The forward camera of a robot sits in a round housing on the front of its mast, and that housing is yours. Datum: the front face of a 10 mm thick aluminium plate inside the mast, forward positive.

The plate has a through thread M24 x 1.5 on your axis. The mast's plastic skin, two halves that meet on your axis, has its outer face at +28 mm and a hole 28 mm square. The skin is thin ABS and moves with heat: one screw places it on the mast's aluminium frame, 422 mm behind its front face and 210 mm below your axis, and it slides under the others. So don't lean on it, but do cover the hole.

The camera is a barrel 45 mm long, with a Ø20 mm head 2 mm high. The 20 mm behind the head have an M16 x 1 thread, and the rest is Ø13 mm; its cable leaves at the back through the plate. A glass window, Ø58 x 3 mm, protects it. Rain, sun and an occasional knock are to be expected. 20 a year.

At 20 a year a mould is out of the question, so the housing is turned from ABS bar in one piece, with its threads. Bare ABS turns chalky and brittle in the sun, so the outside gets a UV-resistant acrylic polyurethane paint that suits ABS. The threads and the window's seat are masked and stay bare.

A neck of Ø26 mm, 30 mm long, passes the skin's square hole and ends in the M24 x 1.5 thread, so the plate carries the nose. When it is screwed home, the back of the nose stays 2 mm off the skin, and the neck has 1 mm to each side of the hole. The skin needs that room. ABS grows about 0.067 mm per metre and degree more than aluminium, so 40 °C of warming brings the skin 0.422 x 0.067 x 40 = 1.1 mm forward and 0.210 x 0.067 x 40 = 0.6 mm up. With gaps of only 0.5 mm it would press on the nose. The base is Ø92 mm and covers the hole widely. From there the body narrows to Ø78 mm, and it is 62 mm deep from the back of the base to the front.

The camera screws in from the front, into 30 mm of thread, with a 15 mm bore behind it for the cable. Its head lies in a Ø50.2 mm well, 3 mm behind the glass. The window drops into a 58.2 mm seat and is sunk 1 mm below the edge, so a knock meets plastic first. It is bonded in, which also seals the front.

CAD program (build123d, mm):

```python
"""Nose. z points forward from the back of the base, which lies 30 mm ahead of the plate's front face, the brief's datum.

The outside is painted against the sun; the threads and the window's seat stay bare.

FACE_X and NOSE_PLATE_X are the places of the skin's and the plate's front faces along the robot, counted rearward."""

import math
from build123d import *

EYE_D = 16
FACE_X = 196
NOSE_D = 78
NOSE_BASE_D = 92
NOSE_L = 62
NOSE_THREAD = 24
WINDOW_D = 58
WINDOW_T = 3
NOSE_TAPPED = 30
NOSE_PLATE_X = 224
NOSE_PLATE_T = 10


def outline(*corners):
    """A face through corners (x, y, edge): a positive edge is a radius, a negative one a chamfer."""
    points, pieces = [Vector(c[0], c[1]) for c in corners], []
    for i, (p, corner) in enumerate(zip(points, corners)):
        edge = corner[2] if len(corner) > 2 else 0
        back, on = (points[i - 1] - p).normalized(), (points[(i + 1) % len(points)] - p).normalized()
        half = math.radians(back.get_angle(on)) / 2
        run = edge / math.tan(half) if edge > 0 else -edge
        crown = p + (back + on).normalized() * (edge / math.sin(half) - edge) if edge > 0 else None
        pieces.append((p + back * run, crown, p + on * run))
    edges = []
    for (a, crown, b), (following, _, _) in zip(pieces, pieces[1:] + pieces[:1]):
        if a != b:
            edges.append(Edge.make_line(a, b) if crown is None else Edge.make_three_point_arc(a, crown, b))
        if b != following:
            edges.append(Edge.make_line(b, following))
    return Face(Wire(edges))


def section(*corners):
    """Half the section of a round piece, (radius, z, edge), ready to revolve about Z."""
    return Plane.XZ * outline(*corners)


NOSE_NECK = NOSE_PLATE_X - FACE_X + 2  # from the back of the nose to its plate; the skin has 2 to grow forward with heat
NOSE_CAMERA_Z = NOSE_L - 9

thread, neck, window = NOSE_THREAD / 2, NOSE_THREAD / 2 + 1, WINDOW_D / 2 + 0.1
with BuildPart() as nose:
    revolve(section((7.5, -NOSE_NECK - NOSE_PLATE_T), (thread, -NOSE_NECK - NOSE_PLATE_T, -1.2), (thread, -NOSE_NECK - 3), (thread - 1.2, -NOSE_NECK - 3), (thread - 1.2, -NOSE_NECK),
                    (neck, -NOSE_NECK), (neck, 0), (NOSE_BASE_D / 2, 0), (NOSE_BASE_D / 2, 14, 10), (NOSE_D / 2, 24, 10), (NOSE_D / 2, NOSE_L, 8),
                    (window, NOSE_L), (window, NOSE_L - WINDOW_T - 1), (window - 4, NOSE_L - WINDOW_T - 1), (window - 4, NOSE_CAMERA_Z),
                    (EYE_D / 2, NOSE_CAMERA_Z), (EYE_D / 2, NOSE_CAMERA_Z - NOSE_TAPPED), (7.5, NOSE_CAMERA_Z - NOSE_TAPPED)))

result = nose.part
```
